A 48 mm long rotor core is stacked from these sheets, 480,000 of them a year, to carry the magnets' flux and space the magnets. All radii are from the shaft's axis: the shaft is 16.03 mm in diameter, with a keyway 4 mm wide whose floor lies at 7.1 mm; ten magnets in each of two rows lie on a 12.02 mm radius, cover 32° each and are 0.85 mm thick at their edges. The second row must stand 3° round from the first to reduce cogging, and the rotor turns at up to 6,000 rpm.

One sheet serves both magnet rows. Its ten ribs stand 1.5° off the key's centre line, so the half of the stack that is turned over puts them 1.5° to the other side, and the rows end up 3° apart. A single die is enough.

Neighbouring magnets leave a 4° gap, 0.84 mm at their inner radius. The ribs are 0.75 mm wide, which spaces the magnets and leaves room for adhesive. They are 0.5 mm high and stay below the magnets' 0.85 mm edges.

The 16 mm bore is a press fit on the shaft. A tab 3.96 mm wide reaches into the keyway and stops 0.1 mm above its floor, so it sets the angle without lifting the sheet off centre.

At this volume the sheets come from a progressive die, in 0.5 mm M400-50A. The strip is coated with bonding varnish, so the stack cures into one solid core.

CAD program (build123d, mm):

```python
"""Rotor lamination. Ribs space the magnets. They stand half the rows' offset from the key, so that the second stack, turned over, gives the whole of it."""

from build123d import *

FIT = 0.02  # play on each side of the tab in the keyway, off the tab
POLES = 10
LAMINATION_T = 0.5
CORE_D, CORE_BORE, RIB_W, RIB_H = 24, 16, 0.75, 0.5
CORE_KEY_W, CORE_KEY_FLOOR, CORE_KEY_GAP = 4, 7.1, 0.1
ROW_OFFSET = 3

with BuildPart() as lamination:
    with BuildSketch():
        Circle(CORE_D / 2)
        with PolarLocations(CORE_D / 2, POLES, ROW_OFFSET / 2):
            Rectangle(2 * RIB_H, RIB_W)
        Circle(CORE_BORE / 2, mode=Mode.SUBTRACT)
        with Locations((CORE_KEY_FLOOR + CORE_KEY_GAP, 0)):
            Rectangle(CORE_KEY_W / 2, CORE_KEY_W - 2 * FIT, align=(Align.MIN, Align.CENTER))
    extrude(amount=LAMINATION_T)

result = lamination.part
```
